Each side of a robot's forearm has a pocket with a cast cover over it, and the joint must keep out dust and splashing coolant to IP54. Design the seal.

Measure from the wrist's axis, x toward the wrist. The cover's edge runs 67 above and below the centre line, ends in a half round of radius 67 about the axis, and is cut off square at x −282 with corners of 6. The larger pocket's edge runs inside it, 58 from the centre line and with a front radius of 58; its rear end is at x −272.5. Both faces are milled flat. The cover's is the end of a wall 4.6 thick, with a boss 17 across round each screw.

Five M4 screws hold the cover: at x −264 and −102, each 62.5 above and below the line, and at x 62.5 on the line. Oil and 0 to 45 °C. The covers come off for service. 600 a year.

Flat faces and only five screws ask for a soft sheet rather than a cord, which would need a groove in a rim just 9 wide. NBR stands the oil. At 600 a year one stroke of a steel-rule die cuts outline, window and holes together.

The sheet is 1.5 thick and meant to be squeezed by a fifth, to 1.2. That takes up small waves between screws up to 200 apart along the rim.

Its outline follows the cover's edge, and the rim is 9.5 wide, so it covers the land, and along the sides and round the front it overhangs the larger pocket by 0.5.

The screw holes are 4.5 and lie near the middle of the rim. At least 2.2 of rubber is left on either side of each, and the cover's bosses press on it where the wall alone would miss the inner side, so the seal is not cut through there.

The shape is the same above and below the centre line. One gasket therefore fits either side of the forearm, whichever face is up.

The part in OpenSCAD (millimetres):

```openscad
// Cover gasket.

$fn = 96;

eps = 0.01;

CLEAR_4 = 4.5;  // clearance hole for an M4 screw

COVER_BACK = -282;
COVER_HALF = 67;
RIM = 9.5;
GASKET = 1.5;
SIDE_BOLT_R = 62.5;
SIDE_BOLTS = [
    for (x = [-264, -102], way = [1, -1]) [x, way * SIDE_BOLT_R],
    [SIDE_BOLT_R, 0]
];

// The cover's outline, drawn in by rim: rounded corners at the back, a half circle at the front
module outline(rim = 0) {
    radius = 6 + rim / 2;
    half = COVER_HALF - rim;
    hull() {
        circle(r = half, $fn = 360);
        for (way = [1, -1])
            translate([COVER_BACK + rim + radius, way * (half - radius)])
                circle(r = radius);
    }
}

difference() {
    linear_extrude(GASKET)
        outline();

    // Window
    translate([0, 0, -eps])
        linear_extrude(GASKET + 2 * eps)
            outline(RIM);

    // Screws
    for (at = SIDE_BOLTS)
        translate([at[0], at[1], -eps])
            cylinder(d = CLEAR_4, h = GASKET + 2 * eps);
}
```
